- Closes a welded steel pedestal; a robot arm stands on it.
- Datum: centre of the box below, 636 (X) × 570 (Y) mm outside, with 10 mm walls welded to the plate.
- Arm's turning axis: (0, −85). An 8 mm air hose rises along it.
- The arm's three feet are 40 mm thick, with Ø18 holes at (±22, −328), (±199.4, 55.6) and (±221.4, 17.5). The front foot is 126 mm wide and ends at Y −363.
- Dowel holes in the feet: Ø16 at (225.2, 45), a 16 × 18 slot at (−225.2, 45).
- The feet need one flat plane.
- Tilting moment: 10 kNm, any direction.
- Coolant mist; 1,500 a year.

The front foot decides the thickness, because its screws stand 43 mm outside the box wall. The moment loads that foot with 10,000 / 0.3645 m = 27.4 kN. Over the foot's width the plate sees 27,400 × 43 / (126 × 24² / 6) = 97 MPa at 24 mm. At 16 mm it would be 219 MPa, too near the 235 MPa yield of S235.

The same 24 mm gives the six M16 threads a length of 1.5 diameters, tapped right through. The plate is 730 mm square, which just covers the front foot.

It is plasma cut and welded first. Facing, drilling, tapping and reaming follow, since welding would pull a finished face out of flat. Both dowel holes are round, Ø16; the slot in the foot takes up the scatter. A Ø42 hole passes the hose. Two spare M12 threads sit near the front edge, at Y −325, which leaves 34 mm between thread and wall. At Y −290 they would reach Y −284, which is 1 mm into the front wall, and the drill and tap would cut through its outside weld.

CAD program (CadQuery, mm):

```python
"""Top plate."""

import math
import cadquery as cq


def polar(r, angle):
    return r * math.cos(math.radians(angle)), r * math.sin(math.radians(angle))


AXIS_1_AHEAD = 85
TOP_T = 24
TOP_PLATE = (730, 730)
CORNER_R = 6
AIR_WAY_D = 14
FOOT_ANGLES = (0, 120, 240)
FOOT_BOLTS = [polar(math.hypot(243, 22), a + s * math.degrees(math.atan2(22, 243))) for a in FOOT_ANGLES for s in (1, -1)]
FOOT_DOWELS = [polar(260, a) for a in FOOT_ANGLES[1:]]
ROBOT_HOLES = [(y, -x - AXIS_1_AHEAD) for x, y in FOOT_BOLTS]
DOWEL_HOLES = [(y, -x - AXIS_1_AHEAD) for x, y in FOOT_DOWELS]
SPARE_HOLES = [(x, -325) for x in (255, 285)]  # clear of the front wall and its weld

# threads are drawn at their major diameter
result = (
    cq.Workplane("XY")
    .rect(*TOP_PLATE)
    .extrude(TOP_T)
    .edges("|Z")
    .fillet(CORNER_R)
    .faces(">Z")
    .workplane(origin=(0, 0, TOP_T))
    .pushPoints([(0, -AXIS_1_AHEAD)])
    .hole(3 * AIR_WAY_D)
    .pushPoints(ROBOT_HOLES)
    .hole(16)
    .pushPoints(DOWEL_HOLES)
    .hole(16)
    .pushPoints(SPARE_HOLES)
    .hole(12)
)
```
